Bolted to a carriage, this ball-nut body takes 1.5 kN thrust (5 kN once) from three circuits of 3.175 mm balls on a 16.4 mm circle, 5 mm right-hand lead, round a 16 mm shaft; needed yearly: 10,000. Its 48 x 10 mm flange, 40 mm across flats, has 5.5 mm holes on a 38 mm circle at 45°, 90°, 135°, 225°, 270° and 315° from one flat's centre, and an M6 grease port in the rim for a dog-point plug; a 28 g6 barrel follows, ending within 48 mm. From the flange's outer face, round-ended 6 x 14 mm deflectors, tilted 25° from the circumference against the groove's rise, sit at 16, 22.67 and 29.33 mm and 0°, 120° and 240°, and each end takes a 21.4 x 5.5 mm wiper meeting the groove 3.5 mm in at 0°, under an M3 set screw 3 mm in.

Hard raceways and soft tapped holes point to a case-hardening steel, 16MnCr5. The body is turned from bar, milled and drilled soft, then hardened, lapped in the groove and ground outside.

The length is 42 mm. That places the groove 3.5 mm from both end faces on the 0° line, seven leads apart, as the wipers need. The 17.2 mm bore clears the shaft by 0.6 mm a side, and the groove leaves 4.2 mm of barrel wall behind it. It runs through into both 21.5 mm wiper recesses, so the tool has a free exit.

The deflector slots have round ends, which a 6 mm cutter leaves. A relief 2.5 mm wide and 0.5 mm deep beside the flange frees the grinding wheel and still leaves 3.7 mm of wall behind the groove.

The grease port sits at 292.5°, midway between two bolt holes, with 1.5 mm of wall to each. Its passage slants 16° so that it opens behind the wiper, and the drill's cone is the plug's seat.

CAD program (build123d, mm):

```python
"""Nut body."""

import math
from build123d import *

LEAD = 5
BALL_D = 3.175  # 1/8 inch
BALL_CIRCLE = 16.4
ARCH_R = 0.525 * BALL_D  # each flank of the Gothic arch
CONTACT = 38  # in a section along the axis; on the slanted helix a ball then bears at 45 degrees
BALL_PLAY = 0.006  # on each flank; the grade of the balls sets it at assembly
NUT_L = 42
BARREL_D = 28  # g6: ball nut 16, DIN 69051 form B, as are the flange and its holes
FLANGE_D, FLANGE_T, FLATS = 48, 10, 40
BOLT_D, BOLT_CIRCLE, BOLT_ANGLES = 5.5, 38, (45, 90, 135, 225, 270, 315)
NUT_CHAMFER = 0.5
RELIEF_R, RELIEF_W, RELIEF_RAMP = 0.5, 2.5, 1  # undercut for the grinding wheel, as deep as its radius
BORE_D, SHOULDER_R = 17.2, 0.2
RECESS_D, RECESS_L, RECESS_R = 21.5, 5.5, 0.5  # for a wiper at each end
SET_D = 3
SET_AT = 3
PORT_D, PORT_L, PORT_ANGLE = 6, 8.9, 292.5  # M6 grease port between two bolt holes
PORT_CORE, PORT_DEPTH, PORT_POINT = 5, 10, 1.5  # the drill's cone is the plug's stop
PASSAGE_D, PASSAGE_SLANT, PASSAGE_AT = 2.5, 16, 4  # crosses the port's axis this deep, and runs behind the wiper into the groove
CIRCUITS = 3  # evenly round the barrel
FIRST_SLOT = 16
SLOT_W, SLOT_L, SLOT_SLANT = 6, 14, 25
TRACK_R = BALL_CIRCLE / 2
GROOVE_AT = FIRST_SLOT - LEAD / 2  # a place where the nut's groove crosses +X
SLOTS = [(360 * k / CIRCUITS, FIRST_SLOT + LEAD * (k + k / CIRCUITS)) for k in range(CIRCUITS)]  # angle, z
SET_SCREWS = [(FLATS / 2, SET_AT), (BARREL_D / 2, NUT_L - SET_AT)]  # x, z of the holes' mouths
LOW = (Align.CENTER, Align.CENTER, Align.MIN)


def radial(angle, r, z):
    """A place at radius r whose Z points away from the axis."""
    return Rot(0, 0, angle) * Location((r, 0, z), (0, 90, 0))


def on_passage():
    """Where the grease passage crosses the port's axis; Z points out along the passage."""
    return radial(PORT_ANGLE, FLANGE_D / 2 - PASSAGE_AT, FLANGE_T / 2) * Rot(0, PASSAGE_SLANT, 0)


def groove_section(land_d, shoulder_r, gap=0):
    """Gothic arch with rounded shoulders, open toward the land and smaller by the gap; x is the radius, y runs along the axis."""
    side = 1 if land_d < BALL_CIRCLE else -1
    offset = ARCH_R - BALL_D / 2 - BALL_PLAY
    mouth = land_d / 2 + side * (gap + 0.02)
    with BuildSketch() as section:
        for way, mode in ((1, Mode.ADD), (-1, Mode.INTERSECT)):
            centre = (TRACK_R + side * offset * math.cos(math.radians(CONTACT)), way * offset * math.sin(math.radians(CONTACT)))
            with Locations(Location(centre, 90 - 90 * side)):
                Circle(ARCH_R - gap, mode=mode)
        with Locations((mouth + side * ARCH_R, 0)):
            Rectangle(2 * ARCH_R, 0.95 * LEAD)
        fillet([v for v in section.vertices() if abs(v.X - mouth) < 1e-6 and abs(v.Y) < ARCH_R], shoulder_r + gap)
    return section.face()


def coil(section, through, start=0, end=360):
    """The section, swept from one angle to another along the helix that crosses +X at z = through."""
    helix = Helix(LEAD, LEAD * (end - start) / 360, TRACK_R, mode=Mode.PRIVATE)
    return Location((0, 0, through + LEAD * start / 360), start) * Solid.sweep(Plane.XZ * section, helix, is_frenet=True)


def groove_turns(section, through, low, high):
    """Single turns of that helix, from below low to above high."""
    turn = coil(section, through)
    return [Pos(0, 0, k * LEAD) * turn for k in range(math.floor((low - through) / LEAD - 0.5), math.ceil((high - through) / LEAD + 0.5))]


rim, barrel, neck = FLANGE_D / 2, BARREL_D / 2, BARREL_D / 2 - RELIEF_R
turns = groove_turns(groove_section(BORE_D, SHOULDER_R), GROOVE_AT, RECESS_L, NUT_L - RECESS_L)
with BuildPart() as nut:
    with BuildSketch(Plane.XZ) as outline:
        Polygon((0, 0), (rim, 0), (rim, FLANGE_T - NUT_CHAMFER), (rim - NUT_CHAMFER, FLANGE_T),
                (neck, FLANGE_T), (neck, FLANGE_T + RELIEF_W - RELIEF_RAMP), (barrel, FLANGE_T + RELIEF_W),
                (barrel, NUT_L - NUT_CHAMFER), (barrel - NUT_CHAMFER, NUT_L), (0, NUT_L), align=None)
        fillet(outline.vertices().sort_by_distance((neck, FLANGE_T))[0], RELIEF_R)
    revolve(axis=Axis.Z)
    Box(FLATS, 2 * FLANGE_D, NUT_L, align=LOW, mode=Mode.INTERSECT)
    chamfer(nut.faces().sort_by(Axis.Z)[0].edges(), NUT_CHAMFER)
    Hole(BORE_D / 2)
    with Locations(Rot(180, 0, 0), Pos(0, 0, NUT_L)):
        CounterSinkHole(RECESS_D / 2, RECESS_D / 2 + NUT_CHAMFER, RECESS_L, 90)
    rings = nut.edges().filter_by(GeomType.CIRCLE).filter_by(lambda e: math.isclose(e.radius, RECESS_D / 2))
    fillet(rings.sort_by(Axis.Z)[1:-1], RECESS_R)
    with Locations(*[Rot(0, 0, a) * Pos(BOLT_CIRCLE / 2, 0) for a in BOLT_ANGLES]):
        Hole(BOLT_D / 2)
    for angle, z in SLOTS:
        with BuildSketch(radial(angle, 0, z)):
            SlotOverall(SLOT_L, SLOT_W, rotation=90 - SLOT_SLANT)
        extrude(amount=barrel + 1, mode=Mode.SUBTRACT)
    for x, z in SET_SCREWS:
        with Locations(radial(0, x, z)):
            Hole(SET_D / 2, x - RECESS_D / 2 + 0.5)
    with Locations(radial(PORT_ANGLE, rim, FLANGE_T / 2)):
        Hole(PORT_D / 2, PORT_L)
        Hole(PORT_CORE / 2, PORT_DEPTH)
        with Locations((0, 0, -PORT_DEPTH - PORT_POINT)):
            Cone(0, PORT_CORE / 2, PORT_POINT, align=LOW, mode=Mode.SUBTRACT)
    with Locations(on_passage()):
        Cylinder(PASSAGE_D / 2, barrel, align=(Align.CENTER, Align.CENTER, Align.MAX), mode=Mode.SUBTRACT)
    # The groove, ground in large works, is chased to size and lapped after hardening
    add(turns, mode=Mode.SUBTRACT)

result = nut.part
```
